A child presses this part with one finger to wake a talking toy, and it must pass the push to a small switch deep inside. Depths run inward from the case's rear face on the button's axis: a 9.5 mm hole through a wall 2 mm thick; a stop rim of 9.7 mm bore, open on one side, at 4 mm; a floor at 11 mm with a 3.6 mm guide hole and a return spring of 8.5 mm outside and 0.5 mm wire standing on it; and the switch's top at 19.15 mm, which clicks after 0.25 mm at 2.6 N and should never see more than 7 N. The push may reach 50 N, in dust and at up to 50 °C, 3,000 are needed each year, and the face should be flush at rest.

The hard push has to end on the stop rim and not on the switch. An 11 mm flange, 0.9 mm thick, sits between the wall and the rim and leaves a stroke of 1.1 mm. A bought rubber tip 2 mm long goes on the stem's end at 16.8 mm. The stroke then divides into 0.35 mm free, 0.25 mm of click and 0.5 mm of squeeze. A tip of 14 N/mm passes 7 N at nominal sizes, which is the switch's whole limit, and each 0.1 mm of error in the heights can add 1.4 N. So a softer tip, of 9 N/mm, must be chosen before this is made. It passes 4.5 N, and with the heights true to 0.15 mm in all it stays between 3.2 and 5.9 N, enough for the click and safe for the switch.

The piece is one ABS moulding. Its 9 mm cap has 0.25 mm of running clearance all round in the case's hole, and its edge is rounded by 0.5 mm. The 3 mm stem runs in the guide hole, so the long button stays straight.

Two crossed ribs, 7 mm wide at their ends, stiffen the stem and centre the spring, whose bore is 7.5 mm. The cap is hollowed to leave a 1.5 mm roof, which limits sinking round the stem. Over the stem itself, 3.4 mm thick at its root, the visible face will still sink a little; a fine texture on it makes the mark less plain.

The part in CadQuery (millimetres):

```python
"""Button. Z runs outward on its axis, and the case's rear face is at Z = 19, so a depth is 19 - Z."""

import math
import cadquery as cq

DEPTH = 38
WALL = 2
RIB_DRAFT = 0.7
RIB = 1  # at its tip
RUN = 0.25
HALF = DEPTH / 2
REAR_FLOOR = HALF - WALL
FOAM_FITTED = 2
BOARD_TOP = -1.65
SWITCH_H = 1.5
TRAVEL = 0.25
BUTTON_D = 9
BUTTON_FLANGE = 11
STEM_D = 3
FREE_PLAY, TIP_T, TIP_SQUEEZE = 0.35, 2, 0.5
STROKE = FREE_PLAY + TRAVEL + TIP_SQUEEZE
STEM_Z = BOARD_TOP + SWITCH_H + FREE_PLAY + TIP_T
SPRING_D = 8.5
SPRING_WIRE = 0.5
SPEAKER_T = 5
SPEAKER_Z = REAR_FLOOR - FOAM_FITTED
CUP_FLOOR = SPEAKER_Z - SPEAKER_T - FOAM_FITTED
BUTTON_Z = SPEAKER_Z + STROKE  # the flange's underside, which lands on the stop rim


def lean(height, angle=RIB_DRAFT):
    return abs(height) * math.tan(math.radians(angle))


def peg(d, root, tip):
    """A drafted round on the Z axis, d across at its tip."""
    cone = cq.Solid.makeCone(
        d / 2 + lean(tip - root),
        d / 2,
        abs(tip - root),
        pnt=cq.Vector(0, 0, root),
        dir=cq.Vector(0, 0, math.copysign(1, tip - root)),
    )
    return cq.Workplane(obj=cone)


def rib(length, width, root, tip, angle=RIB_DRAFT):
    """A drafted blade on the Z axis, length by width at its tip."""
    grow = 2 * lean(tip - root, angle)
    plane = cq.Plane(origin=(0, 0, root), xDir=(1, 0, 0), normal=(0, 0, math.copysign(1, tip - root)))
    return (
        cq.Workplane(plane)
        .rect(length + grow, width + grow)
        .extrude(abs(tip - root), taper=angle)
    )


ceiling = HALF - 1.5
# the ribs stiffen the stem and centre the spring
blade = rib(SPRING_D - 2 * (SPRING_WIRE + RUN), RIB, ceiling, CUP_FLOOR + 2)

button = (
    cq.Workplane("XY", origin=(0, 0, BUTTON_Z))
    .circle(BUTTON_FLANGE / 2)
    .extrude(REAR_FLOOR - BUTTON_Z)
    .union(peg(BUTTON_D, REAR_FLOOR, HALF))
    .faces(">Z")
    .edges()
    .fillet(0.5)
    .cut(peg(BUTTON_D - 2.6, BUTTON_Z, ceiling))
    .union(blade)
    .union(blade.rotate((0, 0, 0), (0, 0, 1), 90))
    .union(peg(STEM_D, ceiling, STEM_Z))
)

result = button
```
